- A vacuum chamber's sliding door hangs on an upright bar. With the door shut, this part props the bar's foot against the clamp screw's push and pull.
- Datum: the chamber's front face, and the middle between two M6 threads in it, 57 apart on a level line and 12 deep (mm).
- Bar: 87 wide, 15 thick, its back 43 ahead of the face, its lower end 5 below the threads. It slides in from the left and must not rub or catch.
- A separate lip is screwed on ahead of the bar with two M5 screws, 44 apart, 13 below the threads.
- The handwheel gives an estimated 2.7 kN, 186 above the threads. The bar's upper hinge is at 356, so the foot takes 2.7 x 170 / 356 = 1.3 kN, either way.
- Room: the deck is 45 below the threads, the door's lower edge 17 above.
- Indoors; 30 a year.

The bar's foot pushes back when the door is drawn off its seal, and forward when it is clamped. The keeper is therefore an angle: a wall behind the foot, and a ledge under it that carries the lip in front.

The wall stands 42.7 off the chamber and the ledge ends at 58.3. With the lip on, that leaves a slot of 15.6 for the 15 bar, 0.3 on each side. The ledge stays 1 under the bar. At the left end the wall falls back 2 over a length of 8, which leads the bar in.

The forward pull acts level with the M6 screws, so it hardly tilts the block. In the ledge, 87 wide and 16 high, it gives 1,300 x 14 / (87 x 16² / 6) + 1,300 / (87 x 16) = 6 MPa. Aluminium 6061 is ample, and mills quickly from one piece.

Bores of 11 sink the M6 heads, so that 15 of metal lie under them. They pass just above the ledge. The lip's M5 threads are 14 deep, as they are in aluminium.

The part in CadQuery (millimetres):

```python
"""Keeper. Its wall and the separate lip prop the foot of the hanger, the brief's bar, against both the pull and the push of the clamp screw.

The origin lies on the chamber's face, in the middle of the keeper's lower edge, 22 below the M6 threads; y points up, z away from the chamber.
"""

import cadquery as cq

SIDES = (-1, 1)
CLEAR = {3: 3.4, 4: 4.5, 5: 5.5, 6: 6.6, 8: 9}
G_EIGHTH, G_QUARTER = 9.73, 13.16  # ISO 228 pipe threads
PITCH = {3: 0.5, 4: 0.7, 5: 0.8, 6: 1, 8: 1.25, 10: 1.5, 12: 1.75, 16: 2, 20: 1.5, G_EIGHTH: 0.907, G_QUARTER: 1.337}
TAP_DRILL = {3: 2.5, 4: 3.3, 5: 4.2, 6: 5, 8: 6.8, 10: 8.5, 12: 10.2, 16: 14, 20: 18.5, G_EIGHTH: 8.8, G_QUARTER: 11.8}
DRILL_POINT = 0.18  # of the diameter, at 140 degrees
CY = 110
CZ = 974
INSIDE = 260
FLANGE_T = 20
FACE_Y = CY - INSIDE / 2 - FLANGE_T
DOCK_PITCH, DOCK_COUNT = (57, 46.5), (6, 9)  # of the M6 threads round the chamber's front face, across and up
BAR_T = 10
CARRIAGE_H = 28
SHIM_T = 5
HANGER_W = 87
HANGER_T = 15
HANGER_Z0 = 783
HANGER_BACK = FACE_Y - BAR_T - CARRIAGE_H - SHIM_T
HANGER_Y = HANGER_BACK - HANGER_T
KEEPER_Z, KEEPER_SCREWS = 766, 44
KEEPER_PLAY, KEEPER_LEAD = 0.3, (8, 2)  # on each side of the hanger's foot; length and depth of its lead-in

DOCK_Z = DOCK_PITCH[1] * (DOCK_COUNT[1] - 1) / 2


def tap_profile(d, depth):
    """A blind thread, drilled two pitches deeper."""
    r, end = TAP_DRILL[d] / 2, depth + 2 * PITCH[d]
    return [(0, 0), (d / 2, 0), (d / 2, depth), (r, depth), (r, end), (0, end + 2 * DRILL_POINT * r)]


def tap_hole(d, start, depth):
    """The tool for a tapped hole that runs from start toward the chamber."""
    section = cq.Plane(origin=start, xDir=(1, 0, 0), normal=(0, 1, 0))
    return cq.Workplane(section).polyline(tap_profile(d, depth)).close().revolve(360, (0, 0), (0, 1))


KEEPER_LEDGE, KEEPER_H, KEEPER_FOOT, KEEPER_SINK = HANGER_Z0 - 1 - KEEPER_Z, 32, 15, 11
KEEPER_WALL, KEEPER_DEEP = FACE_Y - HANGER_BACK - KEEPER_PLAY, FACE_Y - HANGER_Y + KEEPER_PLAY
LIP_SCREWS = [(s * KEEPER_SCREWS / 2, 9) for s in SIDES]


def lead_in(face, way):
    """The wedge (x, z) that leads the hanger in from the left, along the face at that z."""
    (length, deep), end = KEEPER_LEAD, -HANGER_W / 2
    return [(end + length, face), (end, face + way * deep), (end, face)]


fixings = [(s * DOCK_PITCH[0] / 2, CZ - DOCK_Z - KEEPER_Z) for s in SIDES]

wall = cq.Workplane("XY").box(HANGER_W, KEEPER_H, KEEPER_WALL, centered=(True, False, False))
wedge = (
    cq.Workplane("XZ", origin=(0, KEEPER_H, 0))
    .polyline(lead_in(KEEPER_WALL, -1))
    .close()
    .extrude(KEEPER_H - KEEPER_LEDGE)
)
keeper = (
    cq.Workplane("XY")
    .box(HANGER_W, KEEPER_LEDGE, KEEPER_DEEP, centered=(True, False, False))
    .union(wall)
    .cut(wedge)
    .copyWorkplane(cq.Workplane("XY", origin=(0, 0, KEEPER_WALL)))
    .pushPoints(fixings)
    .cboreHole(CLEAR[6], KEEPER_SINK, KEEPER_WALL - KEEPER_FOOT)
)
for x, y in LIP_SCREWS:
    keeper = keeper.cut(tap_hole(5, (x, y, KEEPER_DEEP), 14))

result = keeper
```
